- Moves at least 300 m³/h through a filter, quietly, at 600 to 1,800 rpm. Motor: 0.3 N·m, 0.45 peak. It turns anticlockwise seen from above.
- Datum: the motor shaft's shoulder; depths count downward.
- Hub: brass, 16 mm across and 16 long, from depth 0, knurled, with a 14 mm groove 3 wide at mid-length. The wheel must grip it for life. A nut clamps the hub's lower face, which must stay free.
- Above: the motor's cup, 10 mm over the shoulder.
- Below: a separate ring-shaped cover, 125 mm in outer radius, is joined to the blades' ends at depth 68. Air enters through an eye of 79 mm radius.
- Around: a duct of at least 160 mm inner radius.
- Flame-retardant, indoor air.
- 1,000 a year.

Pressure through a filter at low speed and noise suits a radial wheel with backward-curved blades. Seven blades run from radius 80, just outside the eye, to 122, and meet the rim at about 27° to its tangent. At 1,800 rpm the 125 mm rim moves at 23.6 m/s.

With the cover as a separate piece, the wheel draws straight from its mould. The blades are 65 mm tall and thicken from 1.3 mm at the free end to 3.7 at the back plate, about 1° of draft on each side. That also puts material where they bend most.

ABS V0 is moulded directly over the brass hub and fills its knurl and groove. A boss with 3 mm of wall surrounds it but stops 1 mm short of its lower face, so the nut's washer touches only brass. The 3 mm back plate ends flush with the shoulder. Its rim can be pared for balance once the cover is welded on.

CAD program (CadQuery, mm):

```python
"""Impeller. Backward-curved blades for turning anticlockwise, seen from above. With its shroud welded on, it is balanced to G6.3 by paring the back plate's rim.
The motor shaft's shoulder, the brief's datum, lies at z = 820; z points up, so a depth is 820 - z."""

import math
import cadquery as cq


def polar(r, angle):
    """A place in plan; the angle runs from -y toward +x."""
    return r * math.sin(math.radians(angle)), -r * math.cos(math.radians(angle))


def shifted(places, by):
    return [(x + by[0], y + by[1]) for x, y in places]


def slope(angle):
    return math.tan(math.radians(angle))


WALL = 3
DRAFT = 1
BLADE_CENTRE, BLADE_R, BLADE_ARC, BLADE_T = (-52, 18), 111, (28, -16.5), (1.3, 3.7)
IMPELLER_R = 125
BLADES = 7
BLADE_Z = (752, 817)
FAN_HUB_Z = 804
FAN_HUB_D, FAN_HUB_L, FAN_HUB_GROOVE = 16, BLADE_Z[1] + WALL - FAN_HUB_Z, (14, 3)


def spin(points):
    """Revolves a section of (radius, height) about z."""
    return cq.Workplane("XZ").polyline(points).close().revolve(360, (0, 0, 0), (0, 1, 0))


def hub_line():
    r, (groove_d, groove_w) = FAN_HUB_D / 2, FAN_HUB_GROOVE
    half = [(r, 0), (r, (FAN_HUB_L - groove_w) / 2), (groove_d / 2, (FAN_HUB_L - groove_w) / 2)]
    return [*half, *[(u, FAN_HUB_L - z) for u, z in half[::-1]]]


def section(z, t, longer=0):
    angles = BLADE_ARC[0] + longer, 0, BLADE_ARC[1] - longer
    outer, inner = [shifted([polar(BLADE_R + side * t / 2, angle) for angle in angles], BLADE_CENTRE) for side in (1, -1)]
    return (
        cq.Workplane("XY", origin=(0, 0, z))
        .moveTo(*outer[0])
        .threePointArc(outer[1], outer[2])
        .lineTo(*inner[2])
        .threePointArc(inner[1], inner[0])
        .close()
        .val()
    )


top = BLADE_Z[1] + WALL
blade = cq.Workplane(obj=cq.Solid.makeLoft([section(BLADE_Z[0], BLADE_T[0]), section(BLADE_Z[1], BLADE_T[1], 0.6)], True))

# back plate and drafted hub
hub_r = FAN_HUB_D / 2 + WALL
hub_end = FAN_HUB_Z + 1
part = spin([
    (0, hub_end),
    (hub_r - (BLADE_Z[1] - hub_end) * slope(DRAFT), hub_end),
    (hub_r, BLADE_Z[1]),
    (IMPELLER_R, BLADE_Z[1]),
    (IMPELLER_R, top),
    (0, top),
])
for k in range(BLADES):
    part = part.union(blade.rotate((0, 0, 0), (0, 0, 1), k * 360 / BLADES))

result = part.cut(spin([(r, FAN_HUB_Z + z) for r, z in [(0, 0), *hub_line(), (0, FAN_HUB_L)]]))
```
